- Job: holds a plastic cover panel to a metal deck in the base of an indoor service robot. The panel's outside is in full view and must stay unbroken.
- Datum: the axis of an M4 tapped hole in the deck, square to the deck.
- Panel: ABS, 4 mm thick. Its flat inside face is parallel to that axis and 19 mm from it.
- Height: 16 mm from the deck's face. In some places a cover sheet rests on the far end.
- The panel comes off for service together with this part, many times.
- Loads: the panel's weight, and knocks from shoes and trolleys.
- Indoors, dry.
- 2,000 a year.

Nothing may show outside, so the block is glued to the panel and screwed to the deck. ABS bonds well to an ABS panel. At 2,000 a year a small injection mould pays.

A solid block would sink and warp as it cools. I split it into three walls of similar thickness: a bonding plate 30 × 16 mm and 3 mm thick, a 2.6 mm web, and a boss 9.6 mm across. The plate gives about 460 mm² of glue. The boss carries the head of an M4 screw and leaves at least 2.2 mm of wall round its 4.5 mm hole.

The outside narrows by 0.16 mm a side over the height, and the hole widens the same way. Cavity and core pin can therefore sit in one mould half, against a flat plate. The glue takes up the slight lean of the bonding face.

The part in CadQuery (millimetres):

```python
"""Panel block."""

import cadquery as cq


def both_sides(half):
    """A symmetric outline from its +u half."""
    return [*half, *((-p[0], *p[1:]) for p in reversed(half))]


CLEAR = {2: 2.4, 2.5: 2.9, 3: 3.4, 4: 4.5, 5: 5.5, 6: 6.6, 8: 9, 10: 11}      # ISO 273 medium
BASE = 480
PANEL = 4
BLOCK = (30, 16)
BLOCK_SCREW = 217


def outline(points):
    """A polygon; a third number rounds that corner."""
    corners = [p[:2] for p in points]
    sketch = cq.Sketch().polygon([*corners, corners[0]])
    for u, v, r in points:
        sketch = sketch.vertices(cq.selectors.NearestToPointSelector((u, v, 0))).fillet(r).reset()
    return sketch


HALF = BASE / 2

width, height = BLOCK
face = BLOCK_SCREW + PANEL - HALF

sections = [
    outline(both_sides([
        (width / 2 - d, face + d, 0.6),
        (width / 2 - d, face + 3 - d, 1),
        (1.3 - d, face + 3 - d, 1),
        (1.3 - d, d - 4.8, 0.6),
        (4.8 - d, d - 4.8, 2.6),
        (4.8 - d, 4.8 - d, 4),
    ])).moved(cq.Location(cq.Vector(0, 0, z)))
    for z, d in ((0, 0), (height, 0.01 * height))
]
lug = cq.Workplane("XY").placeSketch(*sections).loft()

bore = (
    cq.Workplane("XZ")
    .polyline([(0, 0), (CLEAR[4] / 2, 0), ((CLEAR[4] + 0.02 * height) / 2, height), (0, height)])
    .close()
    .revolve(360, (0, 0, 0), (0, 1, 0))
)

result = lug.cut(bore)
```
